This part ends a model helicopter's tail boom and carries the tail rotor's shaft across it. The datum is where the two axes meet.

- Boom: 22 mm outside, 20.4 mm bore, ending 22 mm ahead. It must not slide or turn. A belt leaves it within a circle of 18 mm.
- Pulley: 18.1 mm across, filling 6 mm right to 9 mm left. It goes in loose, and takes the belt before the shaft is pushed through.
- Bearings: 5 × 11 × 5, one against each end of the pulley.
- Fin: a flat plate on the left, 14 mm out, with M3 holes 12 mm ahead (7 mm above and below) and 36 mm ahead. It covers the left bearing's outer ring.
- A slider on the shaft stops against the right face, 12 mm out.
- A lever hangs on an upright M3 screw 22 mm ahead and 22 mm right, from a face 5 mm below the datum.
- Shaft thrust: 11 N.
- 300 a year.

Both bearings must line up, so their seats are bored in one pass from the left. The right bearing stops on a 1 mm lip, and the fin closes the left one in. Each thus has a stop for the 11 N of thrust.

Between them the housing is open above, below and behind. Two cheeks remain, so the pulley drops in from above and takes its belt while it is still loose.

The boom's socket is 20 mm deep with 2 mm of wall. A bore of 20.4 mm behind it gives the tube's end a ledge and lets the belt through. A slit on the right, closed by one M3 screw in a 10 mm high lug, grips the tube. The fin's front screw goes on through the socket into the boom, so the tail can't turn even if the grip slackens.

The same lug reaches 26 mm out to carry the lever's screw, which saves a bracket. The part is milled from 6061 bar.

CAD program (CadQuery, mm):

```python
"""Tail housing."""

import cadquery as cq

CLEAR = {2: 2.1, 2.5: 2.7, 3: 3.2, 4: 4.3}
lead = 0.3  # lead-in of bores and shaft ends
press = 0.01  # a bearing's interference in a seat where a shoulder or a flange takes its load, K7
slit = 2
tail_bearing = (5, 11, 5)
boom_d = 22
boom_wall = 0.8
socket_x, socket_bore_x, socket_d, cheek_r, belt_slot, housing_y = (18, 42), 22, 26, 11.5, 6, (-12, 14)
lug_h, housing_clamp, crank_pivot, fin_screws = 10, (36, -16), (22, -22), [(12, -7), (12, 7), (36, 0)]  # the third screw pins the housing to the boom
lug_end, clamp_reach, slit_x = crank_pivot[1] - 4, 20, 30


def socket_section():
    """The boom's socket with the lug on its right and a rib on its left."""
    length = socket_x[1] - socket_x[0]
    return (
        cq.Workplane("YZ", origin=(socket_x[0], 0, 0))
        .circle(socket_d / 2)
        .extrude(length)
        .moveTo(housing_y[1] / 2, 0)
        .rect(housing_y[1], 14)
        .extrude(length)
        .moveTo(lug_end / 2, 0)
        .rect(-lug_end, lug_h)
        .extrude(length)
        .edges("|X and (not (<Y or >Y))")
        .fillet(2.6)
    )


def housing_plan():
    """Seen from above: the lug's outline, and the room for the pulley."""
    rear, left, step = -cheek_r - 1, housing_y[1] + 1, slit_x - 3.5
    plan = (
        cq.Workplane("XY", origin=(0, 0, -socket_d))
        .polyline([
            (rear, left), (rear, -clamp_reach), (socket_x[0], -clamp_reach), (socket_x[0], lug_end),
            (step, lug_end), (step, -clamp_reach), (socket_x[1], -clamp_reach), (socket_x[1], left),
        ])
        .close()
        .extrude(2 * socket_d)
        .edges("|Z and <Y")
        .fillet(3)
        .edges(cq.selectors.NearestToPointSelector((step, -clamp_reach, 0)))
        .fillet(2.6)
        .edges(cq.selectors.NearestToPointSelector((socket_x[1], -clamp_reach, 0)))
        .fillet(2)
    )
    x0, x1 = -20, socket_x[0] - 2
    y0, y1 = -belt_slot, housing_y[1] - tail_bearing[2]
    window = (
        cq.Workplane("XY")
        .box(x1 - x0, y1 - y0, 2 * socket_d)
        .edges("|Z")
        .fillet(3.5)
        .translate(((x0 + x1) / 2, (y0 + y1) / 2, 0))
    )
    return plan.cut(window)


right, left = housing_y
part = (
    cq.Workplane("XZ", origin=(0, left, 0))
    .moveTo(0, cheek_r)
    .threePointArc((-cheek_r, 0), (0, -cheek_r))
    .lineTo(socket_x[0], -cheek_r)
    .lineTo(socket_x[0], cheek_r)
    .close()
    .extrude(left - right)
    .union(socket_section())
    .intersect(housing_plan())
)

boom_r = boom_d / 2
boom_bore = (
    cq.Workplane("XY")
    .polyline([
        (socket_x[0] - 5, 0), (socket_x[0] - 5, boom_r - boom_wall), (socket_bore_x, boom_r - boom_wall),
        (socket_bore_x, boom_r), (socket_x[1] - 0.5, boom_r), (socket_x[1], boom_r + 0.5), (socket_x[1], 0),
    ])
    .close()
    .revolve(360, (0, 0, 0), (1, 0, 0))
)
clamp_slit = (
    cq.Workplane("XZ")
    .center(socket_x[1], 0)
    .slot2D(2 * (socket_x[1] - slit_x) + slit, slit)
    .extrude(clamp_reach)
)

seat_r = (tail_bearing[1] - press) / 2
seat_end = -belt_slot - tail_bearing[2]
shaft_bore = (
    cq.Workplane("XY")
    .polyline([
        (0, right), (4, right), (4, seat_end), (seat_r, seat_end),
        (seat_r, left - lead), (seat_r + lead, left), (0, left),
    ])
    .close()
    .revolve(360, (0, 0, 0), (0, 1, 0))
)
screws = (
    cq.Workplane("XZ", origin=(0, left, 0))
    .pushPoints(fin_screws)
    .circle(3 / 2)
    .extrude(left - belt_slot)
)
clamp_clearance = cq.Workplane("XY").center(*housing_clamp).circle(CLEAR[3] / 2).extrude(lug_h / 2)
lug_screws = (
    cq.Workplane("XY", origin=(0, 0, -lug_h / 2))
    .pushPoints([housing_clamp, crank_pivot])
    .circle(3 / 2)
    .extrude(lug_h)
)

result = (
    part.cut(boom_bore)
    .cut(clamp_slit)
    .cut(shaft_bore)
    .cut(screws)
    .cut(clamp_clearance)
    .cut(lug_screws)
)
```
